Datum: middle of the carriage; heights from the stage's base.

- Covers a moving carriage and the steel strip that passes through it.
- Slider: 110 × 115 mm. Six load pads reach 73 mm and must stand clear of the cover: y = 47 to 57.5 each side, x = ±11 and ±(22 to 55). Between pads the rails stop at 70 mm.
- Ledges under the slider's edges, at 59 mm high, x = ±38.5, reach in to y = 56.4 over a length of 12 mm.
- Strip: 86 mm wide, arching to 68.6 mm at mid length.
- Ramps reach x = ±90. Loose axles, 97 mm long, at x = ±86.5 must be kept from sliding out.
- Body top at 56 mm. In a hard stop the ends pass over clamps 88 mm wide and 57.3 mm high, with screw heads to 59 mm at y = ±35.5.
- On one side, at y = −57.5: grease nipple at x = −21.5, M3 threads for a sensor flag at x = 0 and 6, both 62 mm high or a little over.
- Chips, hand contact; 1,200 a year.

The cover carries no load but has windows, catches and a shaped roof, so it is an ABS moulding with 2 mm walls and 1° of draft. It is 200 × 120 mm and runs from 57 to 72 mm high, which leaves the pads 1 mm proud and the rim 1 mm above the body.

Four barbs, 12 mm long, snap 0.8 mm under the slider's edges, so no screws show. The mould reaches them through slots under the pad windows and needs no slides there.

The roof's underside is at 70 mm, 1.4 mm above the strip's arch. So the middle stays free, and the only ribs are two of 1.5 mm at x = ±48. Past the slider the sides narrow to 94 mm at the noses, close enough to the axle ends to keep them in.

Each nose is relieved by 0.8 mm over the clamp and higher over its screw heads. Two notches in one side clear the nipple and the M3 threads.

CAD program (CadQuery, mm):

```python
"""Carriage cover."""

import math
import cadquery as cq

DRAFT = 0.6
SLIDER_L, TABLE_W, PAD_W, PAD_Z = 110, 115, 10.5, 73
PAD_GAP, PAD_GAP_Z = (11, 22), 70  # the cover bridges the rails here
GREASE_X = -21.5
CLAMP_L = 88
CLAMP_SCREW_Y = 35.5
COVER_L, COVER_W, NOSE_W, COVER_MID_L = 200, 120, 94, 121
SHOULDER_X, COVER_CORNER = 62.5, 3.5  # where the cover begins to narrow
COVER_Z, COVER_TOP_Z, STEP_Z, NOSE_Z = 57, 72, 68.5, 65
NOSE_CROWN, NOSE_R, COVER_EDGE, COVER_DRAFT = (81, 68.2), 200, 0.8, 1
COVER_T = COVER_TOP_Z - PAD_GAP_Z
PAD_PLAY, PAD_WINDOW_Y = 0.3, 58.1
CATCH_Z = 59
BARB_X, BARB_L, BARB_GRIP, BARB_Z = 38.5, 12, 0.8, CATCH_Z - 0.3
NOSE_GAP = 0.8  # lets a nose pass over the strip clamp when the bumper gives
HEAD_GAP_W, HEAD_GAP_Z, HEAD_GAP_R = 8, 59.6, 2  # and over the heads of its screws
RIBS_X, RIB_T, RIB_H, RIB_L = (-48, 48), 1.2, 1.5, 90  # the middle of the roof stays free, as the strip arches up there
NOTCHES = [(GREASE_X, 13, 67.5, 4), (4, 14, 67, 1)]  # middle, width, top and corner: for the nipple and the flag


def outline(corners):
    """A face through corners (x, y) or (x, y, radius)."""
    points = [c[:2] for c in corners]
    sketch = cq.Sketch().polygon(points + points[:1])
    for x, y, radius in (c for c in corners if len(c) > 2 and c[2]):
        sketch = sketch.reset().vertices(cq.selectors.NearestToPointSelector((x, y, 0))).fillet(radius)
    return sketch.reset()


def both_sides(half):
    """The corners of one half, followed by their mirror images."""
    return half + [(-c[0], *c[1:]) for c in reversed(half)]


def cover_form(wall=0):
    """The cover as one solid; with its wall given, the room inside it."""
    step = COVER_MID_L / 2 - wall
    slant = math.atan2((COVER_W - NOSE_W) / 2, COVER_L / 2 - SHOULDER_X)
    shoulder = (SHOULDER_X - wall * math.tan(slant / 2), COVER_W / 2 - wall, COVER_CORNER - wall)
    nose = (COVER_L / 2 - wall, NOSE_W / 2 - wall * math.tan(math.pi / 4 - slant / 2), COVER_CORNER - wall)
    plan = both_sides([(x, -y, r) for x, y, r in (shoulder, nose)] + [nose, shoulder])
    side = both_sides([
        (COVER_L / 2 + 1, COVER_Z - 1), (COVER_L / 2 + 1, NOSE_Z - wall), (NOSE_CROWN[0], NOSE_CROWN[1] - wall, NOSE_R),
        (step + 0.5, STEP_Z - wall, 0.5 + wall / 2), (step, COVER_TOP_Z - wall, 1.5 - wall / 2),
    ])
    block = (
        cq.Workplane("XY", origin=(0, 0, COVER_Z))
        .placeSketch(outline(plan))
        .extrude(PAD_Z - COVER_Z, taper=COVER_DRAFT)
    )
    form = (
        cq.Workplane("XZ", origin=(0, COVER_W, 0))
        .placeSketch(outline(side))
        .extrude(2 * COVER_W)
        .intersect(block)
    )
    if not wall:
        roofs = form.faces().filter(lambda f: f.normalAt().z > 0.1)
        walls = form.faces().filter(lambda f: 0 < f.normalAt().z < 0.1)
        wall_edges = walls.edges().vals()
        rim = [e for e in roofs.edges().vals() if any(e.isSame(w) for w in wall_edges)]
        form = form.newObject(rim).fillet(COVER_EDGE)
    return form


def cover_windows():
    """The six windows for the pads, and under four of them the slots that free the barbs."""
    pads = [(0, 2 * PAD_GAP[0])] + [(s * (SLIDER_L / 2 + PAD_GAP[1]) / 2, SLIDER_L / 2 - PAD_GAP[1]) for s in (-1, 1)]
    cuts = [(x, length + 2 * PAD_PLAY, PAD_GAP_Z - 1) for x, length in pads] + [(s * BARB_X, BARB_L + 2, BARB_Z) for s in (-1, 1)]
    lean, inner = math.tan(math.radians(DRAFT)), TABLE_W / 2 - PAD_W - PAD_PLAY
    windows = cq.Workplane()
    for x, length, low in cuts:
        section = outline([
            (inner - lean * (low - PAD_GAP_Z), low),
            (PAD_WINDOW_Y + lean * (low - BARB_Z), low),
            (PAD_WINDOW_Y + lean * (PAD_Z - BARB_Z), PAD_Z),
            (inner - lean * (PAD_Z - PAD_GAP_Z), PAD_Z),
        ])
        windows = windows.union(
            cq.Workplane("YZ", origin=(x - length / 2, 0, 0)).placeSketch(section).extrude(length)
        )
    return windows.union(windows.mirror("XZ"))


def cover_notches():
    notches = cq.Workplane()
    for x, width, top, corner in NOTCHES:
        flare = (top - COVER_Z) * math.tan(math.radians(3))
        section = outline([
            (x - width / 2 - flare, COVER_Z), (x + width / 2 + flare, COVER_Z),
            (x + width / 2, top, corner), (x - width / 2, top, corner),
        ])
        notches = notches.union(
            cq.Workplane("XZ", origin=(0, 2 * COVER_T - COVER_W / 2, 0)).placeSketch(section).extrude(3 * COVER_T)
        )
    half = HEAD_GAP_W / 2
    for x in (-COVER_L / 2, COVER_L / 2):
        notches = notches.union(
            cq.Workplane("XY", origin=(x, 0, COVER_Z))
            .box(3 * COVER_T, CLAMP_L + 1, NOSE_GAP, centered=(True, True, False))
        )
        for y in (-CLAMP_SCREW_Y, CLAMP_SCREW_Y):
            section = outline([
                (y - half - 0.5, COVER_Z), (y + half + 0.5, COVER_Z),
                (y + half, HEAD_GAP_Z, HEAD_GAP_R), (y - half, HEAD_GAP_Z, HEAD_GAP_R),
            ])
            notches = notches.union(
                cq.Workplane("YZ", origin=(x - 1.5 * COVER_T, 0, 0)).placeSketch(section).extrude(3 * COVER_T)
            )
    return notches


hook, root = TABLE_W / 2 - BARB_GRIP, COVER_W / 2 - COVER_T / 2
ribs = (
    cq.Workplane("XY", origin=(0, 0, PAD_GAP_Z))
    .pushPoints([(x, 0) for x in RIBS_X])
    .rect(RIB_T, RIB_L)
    .extrude(-RIB_H, taper=COVER_DRAFT)
)
cover = (
    cover_form()
    .cut(cover_form(COVER_T))
    .union(ribs)
    .cut(cover_windows())
    .cut(cover_notches())
)

# barbs that catch under the slider's wings
barb = outline([(TABLE_W / 2, COVER_Z), (root, COVER_Z), (root, BARB_Z), (hook, BARB_Z), (hook, BARB_Z - 0.4)])
for x in (-BARB_X, BARB_X):
    barbs = cq.Workplane("YZ", origin=(x - BARB_L / 2, 0, 0)).placeSketch(barb).extrude(BARB_L)
    cover = cover.union(barbs).union(barbs.mirror("XZ"))

result = cover
```
